A mower's blade motor must move up and down by 40 mm through a hole in the chassis floor. This part carries it, guides it and keeps wet grass out. Datum: the spindle's axis and the motor's mounting face, z up.

- Motor: 57 mm across, 56 mm high, standing on z = 0; pilot 25 x 2 mm pointing down; six M4 threads on a 38 mm circle. Three hold the motor and three a blade guard below. The lead leaves at the top, to the rear.
- An O-ring, 47 x 2 mm, seals the motor's face.
- Two fixed 10 mm rods at x = 57, y = ±36; their spacing may vary by 0.8 mm.
- Lifting nut at x = 57, y = 0: 22 mm across, z = 57 to 72, on a 14 mm screw. It lifts with up to 280 N and lands on the lower stop itself.
- Upper stop: a flat plate that meets the part at z = 76.
- Floor hole 74 mm; a wiper with a 67.7 mm lip runs between z = 13 and 53.
- 20,000 a year.

Motor seat, sealing wall and guides belong in one piece, so I mould it in PA6-GF30, which is stiff and tough.

The cup is 68 mm across at its foot and widens by only 0.6° a side, enough to leave the mould while the wiper stays stretched over its whole stroke. Floor and wall are 3 mm; a groove 1.5 mm deep in the floor holds the O-ring.

At the top a flange reaches forward to the rods. Its guides are 17 mm long. One is reamed to 10.1 mm after moulding and sets the position. The other is a slot along y, so the rods' spacing can vary without jamming.

The nut goes in from below against a 3 mm shoulder, so lifting presses it home. The shoulder sees 280 / (π × 22 × 3) = 1.4 MPa in shear. Three ribs tie the guides and the nut's boss to the cup. A 10 mm slot at the rear lets the lead out above the motor.

The part in build123d (millimetres):

```python
"""Motor cup. The spindle's axis is at x = y = 0; the motor's mounting face, z = 0 in the brief, is at z = 49 here."""

import math
from build123d import *

WALL = 3
DRAFT = 1.5
CUTTER_X = -125
FACE_RING = 47  # bore of the O-ring under the motor's face
CUP_Z, CUP_R, EAR_Z = (46, 124), 34, 107
CUTTER_PCD = 38
MODULE = 1.5
GEAR_TEETH = 60
PINION_TEETH = 16
SCREW_X = CUTTER_X + MODULE * (GEAR_TEETH + PINION_TEETH) / 2
GUIDES = [(SCREW_X, 36)]


def tan(angle):
    return math.tan(math.radians(angle))


def polar(radius, angle, x=0, y=0):
    return x + radius * math.cos(math.radians(angle)), y + radius * math.sin(math.radians(angle))


def both(places):
    """Each place and its mirror image across the centre plane."""
    return [(p[0], side * p[1], *p[2:]) for p in places for side in (1, -1)]


def whole(half):
    """An anticlockwise outline from its half on +y, which runs from tail to front."""
    return [(p[0], -p[1], *p[2:]) for p in half] + [p for p in half[::-1] if p[1]]


def rounded(corners, z, inset=0):
    """An anticlockwise polygon of (x, y, radius), moved inward by inset."""
    points, arcs = [Vector(c[0], c[1], z) for c in corners], []
    for a, p, b, corner in zip(points[-1:] + points, points, points[1:] + points[:1], corners):
        u, v = (p - a).normalized(), (b - p).normalized()
        turn = math.atan2(u.cross(v).Z, u.dot(v))
        side = math.copysign(1, turn)
        radius = max(corner[2] - side * inset, 0.3)
        middle = (Vector(-u.Y, u.X) + Vector(-v.Y, v.X)).normalized()
        q = p + middle * (inset / math.cos(turn / 2))
        leg = radius * math.tan(abs(turn) / 2)
        arcs.append((q - u * leg, q + middle * (side * radius * (1 / math.cos(turn / 2) - 1)), q + v * leg))
    return Wire([e for arc, after in zip(arcs, arcs[1:] + arcs[:1]) for e in (Edge.make_three_point_arc(*arc), Edge.make_line(arc[2], after[0]))])


def rect(x0, x1, y0, y1, radius=1):
    return [(x0, y0, radius), (x1, y0, radius), (x1, y1, radius), (x0, y1, radius)]


def prism(corners, z0, z1, inset=0, draft=DRAFT):
    """The polygon from z0 to z1; it narrows toward z1 by the draft."""
    return Solid.make_loft([rounded(corners, z0, inset), rounded(corners, z1, inset + abs(z1 - z0) * tan(draft))], ruled=True)


def peg(d, z0, z1, at=(0, 0), draft=0.0):
    """A round boss or hole, d across at z0; it narrows toward z1 by the draft."""
    plane = Plane((at[0], at[1], z0), x_dir=(1, 0, 0), z_dir=(0, 0, z1 - z0))
    high = abs(z1 - z0)
    return Solid.make_cone(d / 2, d / 2 - high * tan(draft), high, plane) if draft else Solid.make_cylinder(d / 2, high, plane)


def turned(profile, at=(0, 0)):
    """A polygon of (radius, z) revolved about an upright axis."""
    face = Face(Wire.make_polygon([(at[0] + r, at[1], z) for r, z in profile]))
    return Solid.revolve(face, 360, Axis((at[0], at[1], 0), (0, 0, 1)))


def rib(start, end, z0, z1, root=1.8, draft=0.5):
    """A rib between two places, root thick at z0."""
    way = Vector(*end[:2]) - Vector(*start[:2])
    tip = root / 2 - abs(z1 - z0) * tan(draft)
    lean = abs(z1 - z0) * tan(draft)
    plane = Plane((start[0], start[1], 0), x_dir=way, z_dir=(0, 0, 1))
    ends = [Wire.make_polygon([(a, -h, z), (way.length - a, -h, z), (way.length - a, h, z), (a, h, z)]) for a, h, z in ((0, root / 2, z0), (lean, tip, z1))]
    return plane.location * Solid.make_loft(ends, ruled=True)


def cut(*shapes):
    add(list(shapes), mode=Mode.SUBTRACT)


def face_groove(z):
    """For an O-ring of 2 mm cord, from height z to 1.5 above it."""
    r = FACE_RING / 2
    return [(r, z), (r + 2.5, z), (r + 2.55, z + 1.5), (r - 0.05, z + 1.5)]


def cup_ears():
    return [(x - CUTTER_X, y) for x, y in both(GUIDES)], (SCREW_X - CUTTER_X, 0)


machined = True

low, top = CUP_Z
guides, nut = cup_ears()
wide, toward = CUP_R + (top - low) * tan(0.6), math.degrees(math.atan2(guides[0][1], guides[0][0]))
with BuildPart() as cup:
    add(peg(2 * CUP_R, low, top, draft=-0.6))
    add(prism(whole([(-38, 38, 37), (nut[0] + 11, guides[0][1] + 12, 11), (nut[0] + 17, 0, 40)]), top - WALL, top, draft=0))
    add([peg(17, top, EAR_Z, p, 1) for p in guides] + [peg(28, top, EAR_Z, nut, 1), peg(22, top, top + 1, nut, 2)])
    add([rib(polar(wide - 1, a), polar(end, a), top - 1, EAR_Z + 2, 2.4) for a, end in ((toward, 60.4), (-toward, 60.4), (0, 44.5))])
    cut(peg(2 * CUP_R - 2 * WALL, low + WALL, top + 1, draft=-0.6))
    (x, y), reamed = guides
    cut(peg(10.1, top + 1, EAR_Z - 1, reamed) if machined else peg(9.6, EAR_Z - 1, top + 1, reamed, 0.6))
    cut(prism(rect(x - 5.07, x + 5.07, y - 5.9, y + 5.9, 4.9), EAR_Z - 1, top + 1, draft=-0.5))  # a slot, so that the rods' spacing may stray by 0.8
    cut(peg(22.4, EAR_Z - 1, EAR_Z + 7, nut, 1), peg(22, EAR_Z - 1, top - WALL, nut), peg(16, EAR_Z, top + 2, nut))
    cut(prism(rect(-60, -20, -5, 5), EAR_Z + 1, top + 1, draft=-2), turned(face_groove(low + WALL - 1.5)))
    Cylinder(12.55, 120, mode=Mode.SUBTRACT)
    with PolarLocations(CUTTER_PCD / 2, 6, 30):
        Cylinder(2.25, 120, mode=Mode.SUBTRACT)

result = cup.part
```
